On top of a slim wooden post stands the eye that leads yarn to a winder. Zero is the post's top, which is 12.5 mm across; it can be drilled down its axis, up to 25 mm deep.

The user must be able to lay the yarn in from the side, without threading its end, and it must not jump out while it runs. Yarns are up to about 2.5 mm thick and run at 1 N, for many kilometres over the years, so the surface has to stay smooth and free of rust. Someone may tug a snagged yarn with 20 N, from any side, and the eye should spring back. Its free end will be covered by a 10 mm bead that takes 6 mm of it, so that nothing catches there. 3,000 a year.

An open coil does what a closed ring cannot: yarn laid between the turns works its way into the middle and stays there. I wind it from 2 mm stainless spring wire (301) on a former, which leaves no edge or joint for the yarn to rub on.

There are 3¼ turns at a pitch of 5.2 mm, so the gaps are 3.2 mm and pass the thickest yarn. The inside is 7 mm wide. The coil's axis lies level, about 7 mm above the post.

One end runs straight down, 18 mm of it bonded in the post. The quarter turn brings the other end out level at the top, with 11 mm of straight wire: 6 mm for the bead, the rest to keep it off the coil.

A 20 N tug at the far turn acts about 21 mm from the post: 420 / 0.785 = 535 MPa, well within what spring-hard wire recovers from.

CAD program (CadQuery, mm):

```python
"""Yarn guide."""

from math import atan, cos, sin, tau
import cadquery as cq

WIRE_D, COIL_R, COIL_PITCH, COIL_TURNS, COIL_Z, WIRE_TAIL = 2, 4.5, 5.2, 3.25, 6.5, 11
COIL_LEAD = atan(COIL_PITCH / (tau * COIL_R))
WIRE_IN_POST = 18


def wire_path():
    """Up out of the post, round the coil, whose axis lies along X, and straight on to the bead."""
    shank_top = cq.Vector(0, 0, COIL_Z)
    shank = cq.Edge.makeLine(cq.Vector(0, 0, -WIRE_IN_POST), shank_top)

    coil_start = shank_top + cq.Vector(1 - cos(COIL_LEAD), 0, sin(COIL_LEAD)) * WIRE_D
    lean = cq.Edge.makeTangentArc(shank_top, cq.Vector(0, 0, 1), coil_start)

    across = cq.Plane(origin=coil_start - cq.Vector(0, COIL_R, 0), xDir=(0, 1, 0), normal=(1, 0, 0))
    coil = cq.Wire.makeHelix(COIL_PITCH, COIL_PITCH * COIL_TURNS, COIL_R).moved(cq.Location(across)).Edges()[0]

    coil_end = coil.endPoint()
    level_end = coil_end + cq.Vector(1 - cos(COIL_LEAD), -sin(COIL_LEAD), 0) * WIRE_D
    level = cq.Edge.makeTangentArc(coil_end, cq.Vector(sin(COIL_LEAD), -cos(COIL_LEAD), 0), level_end)
    tail = cq.Edge.makeLine(level_end, level_end - cq.Vector(0, WIRE_TAIL, 0))

    return cq.Wire.assembleEdges([shank, lean, coil, level, tail])


guide = (
    cq.Workplane("XY", origin=(0, 0, -WIRE_IN_POST))
    .circle(WIRE_D / 2)
    .sweep(cq.Workplane(obj=wire_path()), isFrenet=True, transition="transformed")
)

result = guide
```
